A ball screw lies in the trough of an aluminium arm. Its drive end is held axially; its far end needs a radial support that lets the screw grow in length.

Datum: the screw's axis, z up.
- Bearing: 6002, 15 × 32 × 9 mm, already chosen.
- The arm has a milled pocket for the support: floor at z = -44, 68.2 mm wide, 40 mm long along the screw. The floor under it is 14 mm thick and can be drilled.
- The trough's walls stand at x = ±38.
- A carriage passes overhead with its underside at z = 28.

The load is small: the end of a 3.6 kg screw that turns at 3000 rpm. Steel screw and aluminium arm differ by about 0.25 mm over 20 K. The support must not force the screw off its own line. 400 a year.

The block has to follow the screw, not steer it. It is 68 mm wide in the 68.2 mm pocket, so it can shift 0.1 mm to each side until the screw has centred it, and is then tightened. In height it can't shift: there the pocket's floor, which is milled together with the seats of the carriage's rails, and the bore's height over the foot set the screw's end. That height is therefore held to 44 ± 0.02 mm.

It is milled from 6061 plate, 20 mm thick, the same metal as the arm. The 32 mm seat is bored right through, with a lead-in at the front. The 9 mm bearing can slide in it, which takes up the 0.25 mm of growth many times over.

The top is at z = 24, with 8 mm of metal over the bearing and 4 mm of air under the carriage. Its upper corners are rounded to 10 mm.

Two M6 threads come up from the foot, 18 mm deep, so the screws are reached from under the arm. Even their drill points end 5.5 mm below the bearing's seat.

The part in FreeCAD (millimetres):

```python
"""Tail block."""

import math
import FreeCAD as App
import Part
from FreeCAD import Vector

PITCH = {4: 0.7, 5: 0.8, 6: 1, 8: 1.25, 10: 1.5, 12: 1.75}
BEARINGS = {3203: (17, 40, 17.5), 7200: (10, 30, 9), 6002: (15, 32, 9)}
TROUGH_Z = 286
X_SCREW_Z = 328
TAIL_T = 20
TAIL_SCREWS = [(-24, 0), (24, 0)]
TAIL_SEAT = TROUGH_Z - 2
HOUSING_HALF = 34
DOWN = Vector(0, 0, -1)
FRONT = Vector(0, 1, 0)


def drilled(shape, points, way, d, depth, tip=False):
    """Holes whose mouths look along way; tip adds the drill's point."""
    for point in points:
        shape = shape.cut(Part.makeCylinder(d / 2, depth, point, -way))
        if tip:
            shape = shape.cut(Part.makeCone(d / 2, 0, 0.3 * d, point - way * depth, -way))
    return shape


def core(size):
    return math.ceil(10 * (size - PITCH[size]) - 0.01) / 10


def tapped(shape, points, way, size, depth):
    """Blind threads, drilled three pitches deeper."""
    shape = drilled(shape, points, way, size, depth)
    return drilled(shape, points, way, core(size), depth + 3 * PITCH[size], tip=True)


def seat(shape, point, way, d, depth):
    """A bored seat with its lead-in."""
    shape = drilled(shape, [point], way, d, depth)
    return shape.cut(Part.makeCone(d / 2 + 0.5, d / 2, 0.5, point, -way))


def make_tail_block():
    """Its origin lies on the screw's axis; the bearing floats in it."""
    foot = TAIL_SEAT - X_SCREW_Z
    block = Part.makeBox(2 * HOUSING_HALF, TAIL_T, 24 - foot, Vector(-HOUSING_HALF, 0, foot))
    for z, radius in [(24, 10), (foot, 0.5)]:
        corners = [
            e for e in block.Edges
            if abs(e.CenterOfMass.z - z) < 0.01 and abs(abs(e.CenterOfMass.x) - HOUSING_HALF) < 0.01
        ]
        block = block.makeFillet(radius, corners)
    block = seat(block, Vector(0, TAIL_T, 0), FRONT, BEARINGS[6002][1], TAIL_T)
    screws = [Vector(x, y + TAIL_T / 2, foot) for x, y in TAIL_SCREWS]
    return tapped(block, screws, DOWN, 6, 18)


result = make_tail_block()
Part.show(result)
```
